An aircraft engine's crankshaft carries the propeller directly, and this housing closes the front of the crankcase and supports that end of the shaft. Measured forward from the crankcase face, the shaft's shoulder puts the first 35 × 72 × 17 mm ball bearing at -37 mm. A second such bearing and a 35 × 72 × 10 mm lip seal follow, and the propeller hub starts at +78 mm. The crankcase offers a 154 mm bore and eight M6 threads on a 174 mm circle. The propeller weighs 4 kg with its steel hub and fastenings, and turns 144 mm ahead of the face; it brings 350 N sideways, a 90 N·m gyroscopic moment and up to 1.5 kN of forward thrust. Fuel mist lubricates the bearings at about 90 °C. The yearly need is 2,000.

Bearing spacing decides this part. I push the second bearing forward until only the seal fits ahead of it: it sits from 46 to 63 mm, and the housing ends at 75, 3 mm short of the hub. The centres are then 83 mm apart, and the front bearing carries (350 × 172.5 + 90,000) / 83, about 1.8 kN.

The housing is a gravity die casting in A356, with a hub that tapers for draft. Spigot and both seats are turned. The first bearing rests against a shoulder at -20 mm, which takes the thrust. Between the seats a 64 mm bore lets the oily mist reach the front bearing.

The seats are 71.95 mm, 0.05 mm tight on a full-size ring. From 20 to 90 °C the aluminium outgrows the steel ring by about 0.048 mm, so a lighter fit would let the ring creep. The fit alone doesn't prevent that: a ring may be 0.013 mm under size and a P7 seat may measure 71.979 mm, which is 0.008 mm tight when cold and 0.040 mm loose at 90 °C. I therefore set both outer rings in a bearing retaining compound that withstands fuel, oil and 120 °C. It is brushed thinly on the clean, cold rings, clear of the balls, and the housing takes them at 120 °C, so that it doesn't wipe the compound off. Housing and rings then stay at 90 °C until the compound has set, so it fills the play that they would have in the running engine. All this is done on the bench, with the first bearing already on the shaft; shaft and housing enter the crankcase together once they are cold, because at 120 °C the spigot is 0.33 mm larger and wouldn't go into the 154 mm bore. The price is that a worn bearing comes out only with heat and a puller. The spigot is dished down to a 9 mm web to save weight, and the flange is 12 mm thick.

The model, in build123d:

```python
"""Nose housing."""

from math import acos, cos, hypot, radians, sin, tan
from build123d import *

Z = Vector(0, 0, 1)
RIGHT, LEFT = -1, 1
SIDES = (RIGHT, LEFT)
CASE_BORE = 154
CASE_FLANGE_R = 96
COVER_CIRCLE = 174
CAST_STOCK = 2.5
COVER_HOLES = [(COVER_CIRCLE / 2 * cos(radians(a + 22.5)), COVER_CIRCLE / 2 * sin(radians(a + 22.5))) for a in range(0, 360, 45)]
SPIGOT, COVER_FLANGE, NOSE_LENGTH, MAGNETO_BOLTS, EAR_R = 37, 12, 75, 78, 17
MAIN_OUTER = 72
MAIN_WIDE = 17
FRONT_BEARING = 46
REAR_SEAL_D = 62
MAIN_SEAT = MAIN_OUTER - 0.05  # the tight end of P7, for a C3 bearing in aluminium; a small ring is loose at 90 C, so both are set in retaining compound, cured at 90 C


def outline(points, plane=Plane.XY):
    """A sketch through the corners (u, v) or (u, v, radius)."""
    corners, edges, ends = [Vector(p[0], p[1]) for p in points], [], []
    for k, p in enumerate(points):
        at = corners[k]
        back, ahead = (corners[k - 1] - at).normalized(), (corners[(k + 1) % len(points)] - at).normalized()
        reach = p[2] / tan(acos(back.dot(ahead)) / 2) if len(p) > 2 else 0
        ends.append((at + back * reach, at + ahead * reach))
        if reach:
            edges.append(Edge.make_tangent_arc(ends[-1][0], -back, ends[-1][1]))
    edges += [Edge.make_line(a[1], b[0]) for a, b in zip(ends, ends[1:] + ends[:1]) if (a[1] - b[0]).length > 1e-6]
    return plane.location * Face(Wire(edges))


def turned(profile, plane=Plane.XY, mode=Mode.ADD):
    """Revolves the corners (radius, height) about the plane's normal."""
    return revolve(outline(profile, Plane(plane.origin, plane.x_dir, -plane.y_dir)), Axis(plane.origin, plane.z_dir), mode=mode)


def drilled(d, depth, plane=Plane.XY, points=((0, 0),), tap=None):
    """Holes that go down from the plane and end in the drill's point. tap: thread diameter and depth."""
    mouth = [(tap[0] / 2, 0), (tap[0] / 2, -tap[1]), (d / 2, -tap[1])] if tap else [(d / 2, 0)]
    drill = Solid.revolve(outline([(0, 0), *mouth, (d / 2, -depth), (0, -depth - 0.3 * d)], Plane.XZ), 360, Axis.Z)
    add([plane.location * Pos(*p) * drill for p in points], mode=Mode.SUBTRACT)


def cover_casting(length, ears):
    """A dished end cover with a bearing hub, z outward from the crankcase's end."""
    s, rim = CAST_STOCK, CASE_BORE / 2
    with BuildPart() as cover:
        turned([(29, -SPIGOT - s), (rim + s - 1, -SPIGOT - s), (rim + s + 0.5, -s), (CASE_FLANGE_R, -s), (CASE_FLANGE_R - 0.6, COVER_FLANGE + s),
                (rim - 6, COVER_FLANGE + s), (rim - 8, 9 - SPIGOT, 5), (47, 9 - SPIGOT, 5), (47 - (length + SPIGOT) / 30, length + s),
                (29 - (length + SPIGOT) / 30, length + s)])
        for u, v in ears:
            arm = Plane(Z * -s, Vector(u, v), Z)
            lug = lambda less: [(80, less - 30), (hypot(u, v) + EAR_R - less, less - EAR_R, 14), (hypot(u, v) + EAR_R - less, EAR_R - less, 14), (80, 30 - less)]
            loft([outline(lug(0), arm), outline(lug(0.6), arm.offset(COVER_FLANGE + 2 * s))], ruled=True)
    return cover.part


def end_cover(length, ears, bore):
    rim = CASE_BORE / 2 - 0.03
    with BuildPart() as cover:
        add(cover_casting(length, ears))
        turned([(MAIN_SEAT / 2, MAIN_WIDE - SPIGOT), (MAIN_SEAT / 2, 1 - SPIGOT), (MAIN_SEAT / 2 + 1, -SPIGOT), (rim - 1, -SPIGOT), (rim, 1 - SPIGOT), (rim, 0),
                (150, 0), (150, COVER_FLANGE), (60, COVER_FLANGE), *([(60, length)] if length > COVER_FLANGE else []), *bore], mode=Mode.INTERSECT)
        drilled(6.6, 20, Plane.XY.offset(COVER_FLANGE), COVER_HOLES)
        if ears:
            drilled(11, 20, Plane.XY.offset(COVER_FLANGE), ears)
            drilled(5, 16, Plane.XY.offset(length), [(s * MAGNETO_BOLTS / 2, 0) for s in SIDES], tap=(6, 13))
    return cover.part


r, waist = MAIN_SEAT / 2, REAR_SEAL_D / 2 + 1

result = end_cover(NOSE_LENGTH, [], [(r + 1, NOSE_LENGTH), (r, NOSE_LENGTH - 1), (r, FRONT_BEARING), (waist, FRONT_BEARING), (waist, MAIN_WIDE - SPIGOT)])
```
